This block joins a router spindle's rear bearing carrier to its release cylinder. Origin: spindle axis, lower face; x right, y rearward, mm. Both neighbours span x ±70, y −70 to 78; the cylinder starts at z 48. M6 threads below: (±57,−57), (±57,67). Cylinder screw holes, M5: radius 64.5 at −157.5, −107, −73, −27, 38, 80, 115 and 158°. 4 mm dowels: (0,−63), (35,68). Water and air, 6 mm, with O-rings in the carrier's top: (35,−57.5), (±52.5,−42). Motor leads, 16 mm: (−49,49). Thermistor leads rise at (60,18.5) and leave upward with the switch cables. Inside turn a 58 mm nut and 44 mm rims. M5×30 switches reach the rims from the right at z 16 and 32, ±2.5. Six 13.8 mm springs, 48 long, push up a 100 mm piston at z 58, on radius 41 every 45° except 0° and 180°. Piston vent: (−65,−4.5). Release lifts the cylinder with 10.3 kN. IP55. 400 a year.

The block has to carry the cylinder and still let a fitter reach the switches. I mill it from 6061-T6 billet, because it is cut from above, below and the right.

- **Centre:** a 64 mm bore clears the turning nut by 3 mm.
- **Window:** 48 × 36 mm, ending at x 44. That leaves 14 mm of wall for the switch mounts' M4 threads. An 8 mm slot lets the switches through and along their setting range. A stepped recess around the window takes a cover and gasket for IP55.
- **Springs:** pockets 14.5 mm wide and 38 mm deep guide most of each 48 mm spring, so it can't bow far.
- **Screws:** eight M5 threads, 15 mm deep, carry 10.3 / 8 = 1.3 kN each. The M6 heads are sunk 11 mm, so that the cylinder lies flat.
- **Fluids:** each line has an O-ring seat in the upper face. A groove leads the piston's air to its vent.

The part in build123d (millimetres):

```python
"""Sensor block."""

from collections import namedtuple
from math import cos, radians, sin
from build123d import *

Holes = namedtuple("Holes", "name kind face level places d depth pitch", defaults=[0])
DOWN = (Align.CENTER, Align.CENTER, Align.MAX)


def polar(radius, *angles):
    return [(radius * cos(radians(a)), radius * sin(radians(a))) for a in angles]


def square(centre, width, height=None):
    return [(centre[0] + i * width / 2, centre[1] + j * (height or width) / 2) for i, j in ((-1, -1), (1, -1), (1, 1), (-1, 1))]


def rounded(centre, width, height, radius):
    return [(x, y, radius) for x, y in square(centre, width, height)]


HALF, BACK, CORNER, EDGE = 70, 78, 9.5, 0.5
OUTLINE = [(CORNER - HALF, -HALF), (HALF - CORNER, -HALF), (HALF, CORNER - HALF), (HALF, BACK), (-HALF, BACK), (-HALF, CORNER - HALF)]
COVER_H = 12
NOSE_H = 52
HOUSING_H = 231
CARRIER_H = 28
BLOCK_H = 48
FACE_Z = 135  # lower face of the spindle's shaft; all heights named _Z count from the lower end of the tool holder in it
COVER_Z = FACE_Z + 6
NOSE_Z = COVER_Z + COVER_H
HOUSING_Z = NOSE_Z + NOSE_H
CARRIER_Z = HOUSING_Z + HOUSING_H
BLOCK_Z = CARRIER_Z + CARRIER_H
WATER_IN = (35, -57.5)
WATER_OUT = (52.5, -42)
SEAL_AIR = (-52.5, -42)
LINES = [WATER_IN, WATER_OUT, SEAL_AIR]
VENT = (-65, -4.5)
TIES = polar(64.5, -157.5, -107, -73, -27, 38, 80, 115, 158)
LINE_D, SEAT_D, SEAT_DEPTH = 6, 10, 1.15  # drillings and their O-ring seats
BLOCK_SCREWS = [(-57, -57), (57, -57), (57, 67), (-57, 67)]
DOWELS, DOWEL_DEPTH = [(0, -63), (35, 68)], 6.5  # line up carrier, sensor block and cylinder
POWER_DUCT, POWER_DUCT_D, SIGNAL_DUCT, SIGNAL_DUCT_D = (-49, 49), 16, (60, 18.5), 10
THERMISTOR_DUCT_D = 6  # goes on under the signal duct, so that no signal shares a duct with the motor leads
DISC_T = 1.5
DISC_CONE = 0.355
DISC_PAIRS = 20
DISC_PACKS = 3
DIVIDER_T = 4
PACK_H = DISC_PAIRS * (2 * DISC_T + DISC_CONE)
STACK_H = DISC_PACKS * (PACK_H + DIVIDER_T) - DIVIDER_T
STACK_SEAT = 92
DRAW_STROKE = 6.5
SPRING_SEAT_H = 17
STACK_Z = FACE_Z + STACK_SEAT + SPRING_SEAT_H
NUT_Z = STACK_Z + STACK_H
NUT_H = 44.7
NUT_SHANK = 33.2
NARROW_RIM = 2
HATCH_W, HATCH_H, HATCH_T, HATCH_R = 74, 42, 2.5, 3.5
HATCH_SCREWS = square((0, BLOCK_H / 2), 65, 32)
CHAMBER_D, WINDOW_W, WINDOW_H, WINDOW_R, WINDOW_FLOOR = 64, 48, 36, 6.5, 44
SWITCHES = [NUT_Z - BLOCK_Z + z for z in (NUT_SHANK - DRAW_STROKE, NUT_H - NARROW_RIM)]  # released and clamped
SLIDE_SCREWS = (-11, 11)
SLIDE_TRAVEL = 5
SWITCH_WAY, SWITCH_WAY_W = [(0, SWITCHES[0] - SLIDE_TRAVEL / 2), (0, SWITCHES[1] + SLIDE_TRAVEL / 2)], 8
RETURN_SPRINGS, RETURN_POCKET = polar(41, 45, 90, 135, 225, 270, 315), 38
FOAM_W = 56
GASKET_FLOOR = HALF - HATCH_T - 1
VENT_WAY, VENT_WAY_W, VENT_WAY_DEPTH = [VENT, (-45, VENT[1])], 4, 2
CABLE_WAY, CABLE_WAY_DEPTH = [(SIGNAL_DUCT[0], 10), SIGNAL_DUCT], 12  # the sensor cables sweep through it into the signal duct
BLOCK_HOLES = [Holes("block screws", "drill", "+Z", BLOCK_H, BLOCK_SCREWS, 6.6, BLOCK_H),
               Holes("screw heads", "flat", "+Z", BLOCK_H, BLOCK_SCREWS, 11, 11),
               Holes("water and air", "drill", "+Z", BLOCK_H, LINES, LINE_D, BLOCK_H),
               Holes("O-ring seats", "flat", "+Z", BLOCK_H, LINES, SEAT_D, SEAT_DEPTH),
               Holes("power duct", "drill", "+Z", BLOCK_H, [POWER_DUCT], POWER_DUCT_D, BLOCK_H),
               Holes("thermistor duct", "flat", "-Z", 0, [SIGNAL_DUCT], THERMISTOR_DUCT_D, 12),
               Holes("tie screws", "tap", "+Z", BLOCK_H, TIES, 5, 15, 0.8),
               Holes("return springs", "flat", "+Z", BLOCK_H, RETURN_SPRINGS, 14.5, RETURN_POCKET),
               Holes("dowels", "ream", "+Z", BLOCK_H, DOWELS, 4, DOWEL_DEPTH),
               Holes("dowels", "ream", "-Z", 0, DOWELS, 4.05, DOWEL_DEPTH),
               Holes("sensor slides", "tap", "+X", WINDOW_FLOOR, [(y, z) for z in SWITCHES for y in SLIDE_SCREWS], 4, 10, 0.7),
               Holes("cover screws", "tap", "+X", HALF - HATCH_T, HATCH_SCREWS, 3, 5, 0.5)]
HATCH_RECESS = rounded((0, BLOCK_H / 2), HATCH_W, HATCH_H, HATCH_R)
WINDOW = rounded((0, BLOCK_H / 2), WINDOW_W, WINDOW_H, WINDOW_R)
GASKET_SEAT = rounded((0, BLOCK_H / 2), FOAM_W, HATCH_H, HATCH_R)


def outline(corners):
    with BuildSketch() as sketch:
        Polygon(*[corner[:2] for corner in corners], align=None)
        for x, y, radius in [corner for corner in corners if len(corner) == 3]:
            fillet(sketch.vertices().sort_by_distance((x, y, 0))[0], radius)
    return sketch.sketch


def slab(corners, height, edge=0):
    with BuildPart() as body:
        extrude(outline(corners), height, dir=(0, 0, 1))
        if edge:
            chamfer(body.edges().group_by(Axis.Z)[0] + body.edges().group_by(Axis.Z)[-1], edge)
    return body.part


def mouths(row):
    """A plane at the mouth of each hole of a row, facing out of the metal."""
    axis = "XYZ".index(row.face[1])
    normal = [float(row.face[0] + "1") * (k == axis) for k in range(3)]
    return [Plane((*place[:axis], row.level, *place[axis:]), z_dir=normal) for place in row.places]


def pilot(row):
    """Diameter and depth of the drill that goes before a tap or reamer."""
    return round(row.d - (row.pitch or 0.2), 1), row.depth + (3 * row.pitch or 1)


def drill(rows):
    for row in rows:
        with Locations(*mouths(row)):
            Cylinder(row.d / 2, row.depth, align=DOWN, mode=Mode.SUBTRACT)
            if row.kind in ("tap", "ream"):
                Cylinder(pilot(row)[0] / 2, pilot(row)[1], align=DOWN, mode=Mode.SUBTRACT)


with BuildPart() as block:
    add(slab(OUTLINE, BLOCK_H, EDGE))
    Hole(CHAMBER_D / 2)
    for corners, floor in ((HATCH_RECESS, HALF - HATCH_T), (GASKET_SEAT, GASKET_FLOOR), (WINDOW, WINDOW_FLOOR)):
        with BuildSketch(Plane.YZ.offset(floor)):
            add(outline(corners))
        extrude(amount=HALF, mode=Mode.SUBTRACT)
    for way, width, depth in ((VENT_WAY, VENT_WAY_W, VENT_WAY_DEPTH), (CABLE_WAY, SIGNAL_DUCT_D, CABLE_WAY_DEPTH)):
        with BuildSketch(Plane.XY.offset(BLOCK_H)):
            SlotArc(Edge.make_line(*way), width)
        extrude(amount=-depth, dir=(0, 0, 1), mode=Mode.SUBTRACT)
    with BuildSketch(Plane.YZ):
        SlotArc(Edge.make_line(*SWITCH_WAY), SWITCH_WAY_W)
    extrude(amount=HALF, dir=(1, 0, 0), mode=Mode.SUBTRACT)
    drill(BLOCK_HOLES)

result = block.part
```
